The moving arm of a dispensing robot carries air valves on its back and a motor in its tail, and both need protection from glue and hands, on 100 arms a year. The arm is 120 mm wide; from the seat of its guide rails its top is at 73 mm, the valves reach 97, and M4 threads lie in both flanks at height 45, at y 600, 850 and 1,100 mm, with two more on the left at 1,018 and 1,038 for a cable chain's holder. A hood ends at y 556 in front, the arm ends at y 1,125 and the motor, between heights -1 and 59, at y 1,242; cables as thick as 7 mm come in side by side from the left above the arm near y 1,108, and the arm speeds up at 5 m/s².

One sheet of 1.5 mm steel, laser cut and bent down on three sides, covers valves and motor together. Its top is at 103 mm, which leaves 4.5 mm above the valves. The front stays open and stops 0.5 mm short of the hood.

The sides reach down to 33 mm along the arm, enough to overlap the threads. Behind y 1,115 they drop to -4 mm and hide the motor's flanks, while its underside stays open for air and leads. The rear wall stands at y 1,262, so the motor has 18.5 mm behind it.

Inside, the cover is 120.2 mm wide. The extra 0.1 mm a side is room for the powder coat, without which the cover would scrape on. A 70 x 20 mm window with 4 mm corners lets the cables in side by side, and a rubber trim covers its edge.

CAD program (build123d, mm):

```python
"""Arm cover."""

from build123d import *

DOWN = (0, 0, -1)
BACK = (0, 1, 0)
LOW = (Align.CENTER, Align.CENTER, Align.MIN)
CUT = Mode.SUBTRACT
SIDES = (-1, 1)
CLEAR = {3: 3.4, 4: 4.5, 5: 5.5, 6: 6.6, 8: 9, 12: 13.5}  # ISO 273 medium
CORNER_GAP = 0.5


def grid(xs, ys):
    return [(x, y) for x in xs for y in ys]


def row(count, pitch, middle=0):
    return [middle + (k - (count - 1) / 2) * pitch for k in range(count)]


def both(half):
    return (-half, half)


THIN = 1.5
DECK_Z = 728
EAR_Z = 88
BRIDGE_T = 16
BRIDGE_Z = DECK_Z + EAR_Z + BRIDGE_T
ARM_X = 60
ARM_H = 73
ARM_COVER_Y, ARM_COVER_Z, ARM_COVER_SCREWS, ARM_SCREW_Z = (556.5, 1262), (33, 103), (600, 850, 1100), 45
COVERED_X = ARM_X + 0.1  # the inside of the arm's cover and the Z hood, with room for their powder coat
TAIL_Y, TAIL_Z = 1115, -4  # the cover's skirt round the motor
DUCT_WINDOW = (1108, ARM_H + 12, 70, 20, 4)  # y, z, width, height, corner radius
CHAIN_LIFT = 1
Y_CHAIN = dict(pitch=36, h=22, r=55, links=14, start=863, end=1037, way=-1, at=-104, z=BRIDGE_Z + CHAIN_LIFT + 11)


def on_x(x, points, y=0, z=0):
    return [(x, y + u, z + v) for u, v in points]


def block(x, y, z, mode=Mode.ADD):
    with Locations((sum(x) / 2, sum(y) / 2, sum(z) / 2)):
        Box(abs(x[1] - x[0]), abs(y[1] - y[0]), abs(z[1] - z[0]), mode=mode)


def rods(d, points, way, length, mode=Mode.ADD):
    with Locations(*[Location(Plane(p, z_dir=way)) for p in points]):
        Cylinder(d / 2, length, align=LOW, mode=mode)


def holes(d, points, way, depth):
    rods(d, points, way, depth, CUT)


def pad(plane, u, v, radius, amount, mode=Mode.ADD):
    """A rectangle with round corners on the plane, drawn out along its normal."""
    with BuildSketch(plane) as outline:
        with Locations((sum(u) / 2, sum(v) / 2)):
            RectangleRounded(abs(u[1] - u[0]), abs(v[1] - v[0]), radius)
    extrude(outline.sketch, amount=amount, dir=plane.z_dir, mode=mode)


def window(x, opening):
    """Through a thin wall that starts at x."""
    y, z, w, h, radius = opening
    pad(Plane.YZ.offset(x), row(2, w, y), row(2, h, z), radius, THIN, CUT)


def folded(plane, points, t, length, radius=None):
    """A strip of thickness t that lies left of the line through points, with its bends' inside radius."""
    line = [Vector(p) for p in points]
    normals = [Vector(a.Y - b.Y, b.X - a.X).normalized() for a, b in zip(line, line[1:])]
    pairs = list(zip(normals[:1] + normals, normals + normals[-1:]))
    inside = [p + (m + n) * t / (1 + m.dot(n)) for p, (m, n) in zip(line, pairs)]
    with BuildSketch(plane) as section:
        Polygon(*[(p.X, p.Y) for p in line + inside[::-1]], align=None)
        for p, q, (m, n) in list(zip(line, inside, pairs))[1:-1]:
            convex, concave = (p, q) if m.cross(n).Z > 0 else (q, p)
            fillet(section.vertices().sort_by_distance(concave)[0], radius or t)
            fillet(section.vertices().sort_by_distance(convex)[0], (radius or t) + t)
    extrude(section.sketch, amount=length, dir=plane.z_dir)


def flange(a, b, out, up, width, t, ears=0, run=None, foot=0):
    """Bends up the edge a to b. Ears close a corner, run clears the bend zone beyond the ends, and a foot turns outward."""
    a, b, normal, run = Vector(a), Vector(b), Vector(out).cross(Vector(up)), run or 2 * t + 0.5
    start, length = a if (b - a).dot(normal) > 0 else b, (b - a).length
    plane = Plane(start, x_dir=out, z_dir=normal)
    with Locations(Location(plane)):
        block((-2 * t, 1), (-1, t), (-run, length + run), CUT)
        if ears:
            block((-t, 0), (2 * t, width - 2 * t * bool(foot)), (-ears, length + ears))
    folded(plane, [(-2 * t - 1, 0), (0, 0)] + ([(0, width - t), (foot, width - t)] if foot else [(0, width)]), t, length)


Y_HOLDER_Y = (Y_CHAIN["end"] - 29, Y_CHAIN["end"] + 11)
Y_HOLDER_SCREWS = tuple(row(2, 20, sum(Y_HOLDER_Y) / 2))

x, (low, top), (front, rear) = COVERED_X + THIN, ARM_COVER_Z, ARM_COVER_Y
with BuildPart() as part:
    block(both(x), ARM_COVER_Y, (top - THIN, top))
    flange((2 * THIN - x, rear, top), (x - 2 * THIN, rear, top), BACK, DOWN, top - TAIL_Z, THIN, ears=THIN - CORNER_GAP)
    for s in SIDES:
        flange((s * x, front, top), (s * x, rear - 2 * THIN, top), (s, 0, 0), DOWN, top - low, THIN)
        block((s * COVERED_X, s * x), (TAIL_Y, rear - 2 * THIN), (TAIL_Z, low))
        holes(CLEAR[4], on_x(s * x, grid(ARM_COVER_SCREWS + Y_HOLDER_SCREWS * (s < 0), (ARM_SCREW_Z,))), (-s, 0, 0), THIN)
    window(-x, DUCT_WINDOW)  # the harness comes in here

result = part.part
```
